We need the barrel of a 90 mm polyethylene extruder, 160 a year. Distances run forward from the front face of the feed housing.

- Feed housing: 270 mm across, bore 90.3 mm, with a locating recess 140 mm wide and 10 mm deep. Four M20 threads on a 225 mm circle at 45°.
- Melt pipe at 2270 mm: its spigot, 109.9 mm across, reaches 8 mm into the barrel and seals on its end. Its flange has four 22 mm holes on a 144 mm circle at 45°.
- Screw: 90 mm across, to 118 rpm; its flights end at 2235 mm.
- Heaters, made to suit: four, centred at 310, 760, 1210 and 1660 mm, each controlled by a thermocouple near the melt.
- A 1/2-20 UNF rupture plug must feel the melt ahead of the flights and vent downward.

Melt runs at 180 to 210 °C and normally up to 350 bar; the plug bursts at 450 bar. The front end rests on a flat support and may slide.

Pressure and wear at 200 °C decide this part. It is turned from 41CrAlMo7, drilled from the solid, nitrided and honed to 90.3 mm. The hard bore resists the flights, which run with 0.15 mm a side.

The body is 180 mm across. That leaves 8 mm of metal outside the melt pipe's M20 threads, and 7 mm between them and the 110 mm spigot seat. Beside those threads 24.9 mm of wall remains, so at 450 bar the mean hoop stress is 45 × 45.15 / 24.9 = 82 N/mm².

At the rear a 35 mm flange matches the feed housing, and a ground 139.94 mm spigot centres the bore on it. At the front the seat is 8 mm deep, and its floor takes the pipe's sealing end.

The rupture plug sits underneath at 2245 mm, 10 mm past the flights. Its thread is sunk into the wall so that its tip ends almost flush with the bore, where hardly any melt can stagnate. Thermocouple wells of 8 mm stop 15 mm short of the bore.

The model, in build123d:

```python
"""Barrel, along y with z up. The feed housing's front face, from which the brief's distances run, lies at y = 1080."""

from math import cos, radians, sin
from build123d import *

def circle(d, n, start=0):
    return [(d / 2 * cos(radians(start + 360 * k / n)), d / 2 * sin(radians(start + 360 * k / n))) for k in range(n)]


UP = (0, 0, 1)
RIGHT = (1, 0, 0)
FAR = (0, 1, 0)
CLEAR = {5: 5.5, 6: 6.6, 8: 9, 10: 11, 12: 13.5, 14: 16, 16: 17.5, 20: 22, 24: 26, 30: 33, 36: 39}
PORT_RUN_OUT = 5
SPIGOT_L = 8
NOZZLE_SPIGOT = 110
MELT_SENSOR_THREAD = (12.7, 1.27)
MELT_PORT = (17, 30)
MELT_TIP_D = 8
BARREL_Y = 1080
NOZZLE_Y = 3350
BARREL_BOLTS = (225, 4, 45)
NOZZLE_BOLTS = (144, 4, 45)
BARREL_BORE = 90.3
BARREL_SPIGOT = 139.94
BARREL_D = 180
FEED_D = 270
BARREL_HEATERS = [1390 + 450 * k for k in range(4)]
BURST_Y = 3325
BURST_THREAD_R = 75.5
CUT = Mode.SUBTRACT
CENTRE = ((0, 0),)


def across(axis, at):
    """The sketch plane square to an axis. Its coordinates are (y, z) for X, (x, z) for Y and (x, y) for Z."""
    return {"X": Plane.YZ.offset(at), "Y": Plane.XZ.offset(-at), "Z": Plane.XY.offset(at)}[axis]


def push(sketch, start, end, axis, mode):
    extrude(sketch, amount=end - start, dir={"X": RIGHT, "Y": FAR, "Z": UP}[axis], mode=mode)


def rod(d, start, end, at=CENTRE, axis="Z", mode=Mode.ADD):
    with BuildSketch(across(axis, start)) as rounds:
        with Locations(*at):
            Circle(d / 2)
    push(rounds.sketch, start, end, axis, mode)


def bore(d, start, end, at=CENTRE, axis="Z"):
    rod(d, start, end, at, axis, CUT)


def tap_drill(d, pitch):
    return round((d - pitch) * 20) / 20


def turned(profile, axis="Z", mode=Mode.ADD):
    """A closed profile of (radius, place along the axis), revolved about Y or Z."""
    with BuildSketch(Plane.XZ if axis == "Z" else Plane.XY) as half:
        Polygon(*profile, align=None)
    revolve(half.sketch, Axis.Z if axis == "Z" else Axis.Y, mode=mode)


def ring(outline, axis="Z"):
    outside, inside = outline
    turned(outside + inside, axis)


def melt_seat(r):
    """The point at this radius on the 45 degree seat of a 1/2-20 UNF melt port, whose thread begins at z = 0."""
    return r, r - tap_drill(*MELT_SENSOR_THREAD) / 2 - MELT_PORT[0] - PORT_RUN_OUT


def melt_port(place, sunk):
    """Cuts that port, with its thread so far under the outside."""
    (deep, wall), major, core = MELT_PORT, MELT_SENSOR_THREAD[0] / 2, tap_drill(*MELT_SENSOR_THREAD) / 2
    with BuildPart(mode=Mode.PRIVATE) as hole:
        turned([(0, sunk), (CLEAR[12] / 2, sunk), (CLEAR[12] / 2, 0), (major, 0), (major, -deep), (core, -deep), melt_seat(core), melt_seat(MELT_TIP_D / 2), (MELT_TIP_D / 2, -wall - 5), (0, -wall - 5)])
    add(place * hole.part, mode=CUT)


def barrel_outline():
    return ([(BARREL_SPIGOT / 2, BARREL_Y - 10), (BARREL_SPIGOT / 2, BARREL_Y), (FEED_D / 2, BARREL_Y), (FEED_D / 2, BARREL_Y + 35), (BARREL_D / 2, BARREL_Y + 35), (BARREL_D / 2, NOZZLE_Y)],
            [(NOZZLE_SPIGOT / 2, NOZZLE_Y), (NOZZLE_SPIGOT / 2, NOZZLE_Y - SPIGOT_L), (BARREL_BORE / 2, NOZZLE_Y - SPIGOT_L), (BARREL_BORE / 2, BARREL_Y - 10)])


with BuildPart() as part:
    ring(barrel_outline(), "Y")
    bore(CLEAR[20], BARREL_Y, BARREL_Y + 35, circle(*BARREL_BOLTS), "Y")
    bore(20, NOZZLE_Y - 42, NOZZLE_Y, circle(*NOZZLE_BOLTS), "Y")
    melt_port(Pos(0, BURST_Y, -BURST_THREAD_R) * Rot(0, 180, 0), BARREL_D / 2 - BURST_THREAD_R + 1)
    bore(8, 60, BARREL_D / 2, [(y, 0) for y in BARREL_HEATERS], "X")  # thermocouple wells

result = part.part
```
